Rain must stay out of a quadcopter's battery bay while a satellite receiver, 50 mm across and 17 mm high with its pad, looks at the sky from under the middle of this cover. With the bay's axis and the hull's flat rim as datum, the batteries form a 210 x 181 mm block whose top is 17.2 mm above the rim, with edges rounded to 4 mm; a 4 mm thick hinge knuckle lies 158 mm out on one side, and opposite it a latch plate takes two M2.5 screws 7 mm apart, 137 mm out and 19 mm up. The cover swings open by 115 degrees, is stiffened by a flat ring of 301 mm diameter inside it, 4 mm above the rim, carries only the few newtons of a soft seal and the latch, and is made 300 times a year.

Metal would blind the receiver, so the lid is polycarbonate, which is also tough enough for knocks. It is thermoformed from sheet to a 1 mm wall, then trimmed and drilled.

A spherical cap is stiff for its thickness and sheds rain. With an outside radius of 205 mm it is 310 mm across and 71 mm high. The batteries' corners decide this: they come within 2.4 mm of the inside. Under the crown there is ample height for the receiver.

The edge stops 1 mm above the rim, so the seal takes the closing force and not the shell. On the hinge side the cap is cut straight at 150.5 mm, which leaves 5.5 mm to the knuckle. Two 2.9 mm holes, drilled square to the surface, take the latch plate's screws.

CAD program (build123d, mm):

```python
"""Lid. A spherical cap; its origin lies on the bay's axis, 52 mm below the hull's rim, and the hinge is toward -X."""

import math
from build123d import *

M25_FREE = 2.9
RIM = 52
LID_R, LID_TOP, LID_GAP = 205, 124, 1
LID_WALL = 1
LID_FLAT = 150.5  # the lid's edge is cut back to here for the hinge
KEEPER_ANGLE = 46
KEEPER_SCREWS = 4
KEEPER_PITCH = 7
LID_CENTRE = LID_TOP - LID_R


def on_arc(centre, radius, angle):
    """A seat on an arc of the XZ plane, at an angle from +X: its x runs up the slope and its z points outward."""
    out = Vector(math.cos(math.radians(angle)), 0, math.sin(math.radians(angle)))
    return Location(Plane(Vector(centre[0], 0, centre[1]) + out * radius, (-out.Z, 0, out.X), out))


def on_lid(past=0, lift=0):
    return on_arc((0, LID_CENTRE), LID_R + lift, 90 - KEEPER_ANGLE + past)


KEEPER_SEATS = [on_lid(KEEPER_SCREWS) * Pos(0, s * KEEPER_PITCH / 2, 0) for s in (1, -1)]

edge = RIM + LID_GAP
with BuildPart() as lid:
    with BuildSketch(Plane.XZ.rotated((0, 0, 90))) as half:
        with Locations((0, LID_CENTRE)):
            Circle(LID_R)
            Circle(LID_R - LID_WALL, mode=Mode.SUBTRACT)
        with Locations((0, edge)):
            Rectangle(LID_R, LID_R, align=Align.MIN, mode=Mode.INTERSECT)
        fillet(half.vertices().sort_by(Axis.X)[-1], 0.3)
    revolve()
    split(bisect_by=Plane.YZ.offset(-LID_FLAT))
    with Locations(*KEEPER_SEATS):
        Cylinder(M25_FREE / 2, 6 * LID_WALL, mode=Mode.SUBTRACT)

result = lid.part
```
